- Job: the hard core in the back of a padded human form that a robot presses into car seats. It gives the foam a firm ground.
- In front of it lies a flat aluminium plate, the datum: about 429 mm high, 279 wide at the foot and 409 at the top, with corner radii of 50 and 70 mm. The shell is bonded to its rear face.
- Behind it comes moulded foam, bonded on. On the centre line, the form's outer skin lies about 85 mm behind the plate at the top and about 150 mm lower down.
- Load: 500 N toward the plate, spread over the back, 25,000 times per test.
- The edges mustn't cut the foam.
- 100 a year.

Solid foam up to 150 mm deep would sink too far, so the shell fills the space as a hollow box, 60 mm deep. That leaves some 25 mm of foam on the centre line at the top and more at the lower back, where a person is softer.

For 100 a year, a vacuum-formed sheet needs just one simple raised tool; an injection mould of this size would never pay. The process asks for draft and round edges. The sides lean by 3°, and the rear edge has a radius of 16 mm, which also spares the foam.

The rim follows the plate's outline, so all but 0.5 mm of its 4 mm edge, as drawn, lands on aluminium for the glue. A 4 mm sheet keeps its thickness on the face, but it is stretched down the sides, so the real rim will be perhaps 2 to 3 mm wide. All of that lands on the plate, but the glue has less width than drawn, and must be tested on formed shells.

500 N spread over the face bends 4 mm ABS to roughly 8 N/mm², far below its yield. The face will still give by some millimetres. Next to the foam's own give that should be harmless, but it has to be tested, along with the life of the glue line.

The part in build123d (millimetres):

```python
"""Back shell.

x runs to the rear and z up. The plate's rear face lies at x = 245, and the rim 0.1 behind it, for the glue.
"""

import math
from typing import NamedTuple
from build123d import *

class Seat(NamedTuple):
    """A round milled recess or face, cut from the side `way`, from `top` down to `floor`."""
    name: str
    way: str
    floor: float
    top: float
    d: float
    at: tuple = (0, 0)
    island: float = 0  # a spigot that stays standing
    fit: bool = False  # the wall is finished to H7 (a spigot to h7), and has a lead-in at `top`


class Flat(NamedTuple):
    """A milled face or pocket with round corners."""
    name: str
    way: str
    floor: float
    top: float
    size: tuple
    at: tuple = (0, 0)
    r: float = 11
    turn: float = 0


def circle(d, angles, at=(0, 0)):
    """Spots on a circle."""
    return [(at[0] + d / 2 * math.cos(math.radians(a)), at[1] + d / 2 * math.sin(math.radians(a))) for a in angles]


def grid(u, v, at=(0, 0)):
    return [(at[0] + a * u, at[1] + b * v) for a, b in ((1, 1), (-1, 1), (-1, -1), (1, -1))]


PITCH = {3: 0.5, 4: 0.7, 5: 0.8, 6: 1, 8: 1.25, 10: 1.5, 12: 1.75, 16: 2}
POINT = 118  # of a twist drill
SEAT_LEAD = 0.8
GLUE_LINE = 0.1
POST_LOW = -372
STOP_NUT = 8.4
FOOT_BLOCK = (156, 90, 50)
FOOT_BLOCK_TOP = POST_LOW - STOP_NUT
FOOT_BLOCK_LOW = FOOT_BLOCK_TOP - FOOT_BLOCK[2]
SIDE_SEAM = 245
LAP = -332
CLOTH, SHELL, SHELL_EDGE, SHELL_DRAFT, FORM_PLATE = 2, 4, 16, 3, 10
SEAT_PAN = [(-104, -82, 50), (100, -150, 150), (318, -150, 80), (318, 150, 80), (100, 150, 150), (-104, 82, 50)]
BACK_PAN, BACK_PAN_FLOOR = [(-140, -305, 50), (140, -305, 50), (205, 125, 70), (-205, 125, 70)], 305
AXES = {"X": ((1, 0, 0), (0, 1, 0), (0, 0, 1)), "Y": ((0, 1, 0), (1, 0, 0), (0, 0, 1)), "Z": ((0, 0, 1), (1, 0, 0), (0, 1, 0))}
CUT = Mode.SUBTRACT


def sign(way):
    return -1 if way[0] == "-" else 1


def point(way, level, spot=(0, 0)):
    """The point at `level` along an axis. Spots are (y, z) on X, (x, z) on Y and (x, y) on Z."""
    n, u, v = map(Vector, AXES[way[-1]])
    return n * level + u * spot[0] + v * spot[1]


def cornered(points):
    """A closed outline as (start, middle of the arc or None, end). A corner's third number is its radius, or its chamfer if negative."""
    turns = []
    for k, (u, v, *size) in enumerate(points):
        here, size = Vector(u, v), size[0] if size else 0
        back, on = ((Vector(*points[i % len(points)][:2]) - here).normalized() for i in (k - 1, k + 1))
        half = math.radians(back.get_angle(on)) / 2
        run = size / math.tan(half) if size > 0 else -size
        middle = here + (back + on).normalized() * (size / math.sin(half) - size) if size > 0 else None
        turns.append((here + back * run, middle, here + on * run))
    return joined(turns)


def joined(turns):
    path = [step for turn, after in zip(turns, turns[1:] + turns[:1]) for step in (turn, (turn[2], None, after[0]))]
    return [step for step in path if (step[0] - step[2]).length > 1e-6]


def inset(points, by):
    """An anticlockwise outline, moved inward."""
    out = []
    for k, (u, v, r) in enumerate(points):
        here = Vector(u, v)
        a, b = (here - Vector(*points[k - 1][:2])).normalized(), (Vector(*points[(k + 1) % len(points)][:2]) - here).normalized()
        moved = here + Vector(-a.Y - b.Y, a.X + b.X) * (by / (1 + a.dot(b)))
        out.append((moved.X, moved.Y, max(r - math.copysign(1, a.cross(b).Z) * by, 1) if r else 0))
    return out


def wire(path, to):
    return Wire([Edge.make_line(to(a), to(b)) if m is None else Edge.make_three_point_arc(to(a), to(m), to(b)) for a, m, b in path])


def sketch(path, way="Z", level=0.0):
    return Face(wire(path, lambda p: point(way, level, (p.X, p.Y))))


def spun(points, way="Z", at=(0, 0)):
    """The solid of a (radius, level) profile."""
    face = Face(wire(cornered(points), lambda p: point(way, p.Y, (at[0] - p.X * 0.6, at[1] - p.X * 0.8))))
    return Solid.revolve(face, 360, Axis(point(way, 0, at), AXES[way[-1]][0]))


def tapered(way, *levels):
    """The solid through (outline, level) pairs, with straight sides."""
    return Solid.make_loft([sketch(path, way, level).outer_wire() for path, level in levels], ruled=True)


def rounded(solid, way, level, r):
    """With a round edge on its face at that level."""
    return solid.fillet(r, solid.edges().filter_by_position(getattr(Axis, way), level - 0.01, level + 0.01)) if r else solid


def join(*solids):
    for solid in solids:
        add(solid, clean=False)


def carve(*solids):
    for solid in solids:
        add(solid, mode=CUT, clean=False)


def pitch_of(holes):
    return holes.pitch or PITCH[holes.d]


def drilled(holes):
    """Diameter and full depth of the drill that goes first."""
    if holes.kind == "tap":
        return round(round((holes.d - pitch_of(holes)) * 20) / 20, 2), holes.depth + 2 * pitch_of(holes)
    return (holes.d - 0.3, holes.depth + 0.5) if holes.kind == "ream" else (holes.d, holes.depth)


def flat_outline(cut, by=0.0):
    """The outline of a Flat, moved inward."""
    w, h = (size / 2 - by for size in cut.size)
    return cornered([(*circle(2 * math.hypot(w, h), [math.degrees(math.atan2(v, u)) + cut.turn], cut.at)[0], max(cut.r - by, 0)) for u, v in grid(w, h)])


def cutter(cut):
    """What one machined feature takes away."""
    s = sign(cut.way)
    if isinstance(cut, Flat):
        return [Solid.extrude(sketch(flat_outline(cut), cut.way, cut.floor), point(cut.way, cut.top - cut.floor))]
    if isinstance(cut, Seat):
        r, inner, below = cut.d / 2, cut.island / 2, cut.top - s * SEAT_LEAD
        wall = [(r, below), (r + SEAT_LEAD, cut.top)] if cut.fit and not inner else [(r, cut.top)]
        spigot = [(inner - SEAT_LEAD, cut.top), (inner, below)] if cut.fit and inner else [(inner, cut.top)]
        return [spun([(inner, cut.floor), (r, cut.floor), *wall, *spigot], cut.way, cut.at)]
    d, deep = drilled(cut)
    tip = 0 if cut.kind == "flat" else d / 2 / math.tan(math.radians(POINT / 2))
    profile = [(0, 0), (cut.d / 2, 0), (cut.d / 2, cut.depth), *([(d / 2, cut.depth), (d / 2, deep)] if d < cut.d else []), (0, deep + tip)]
    return [spun([(r, cut.top - s * z) for r, z in profile], cut.way, spot) for spot in cut.spots]


def machine(cuts):
    for cut in cuts:
        add(cutter(cut), mode=CUT, clean=False)


SEAT_PAN_FLOOR = FOOT_BLOCK_LOW - FORM_PLATE - GLUE_LINE - SHELL
PANS = {"seat": (SEAT_PAN, "Z", LAP - CLOTH, SEAT_PAN_FLOOR), "back": (BACK_PAN, "X", SIDE_SEAM + GLUE_LINE, BACK_PAN_FLOOR)}


def pan(part, wall=0.0, past=0.0):
    """The body of a shell, or what lies `wall` under its face, drawn on past its rim."""
    outline, way, rim, floor = PANS[part]
    down, lean = math.copysign(1, floor - rim), math.tan(math.radians(SHELL_DRAFT))
    levels = (rim - down * past, floor - down * wall)
    return rounded(tapered(way, *[(cornered(inset(outline, wall + down * (level - rim) * lean)), level) for level in levels]), way, levels[1], SHELL_EDGE - wall)


part = "back"
cuts = ()

with BuildPart() as shell:
    join(pan(part))
    carve(pan(part, SHELL, 1))
    machine(cuts)

result = shell.part
```
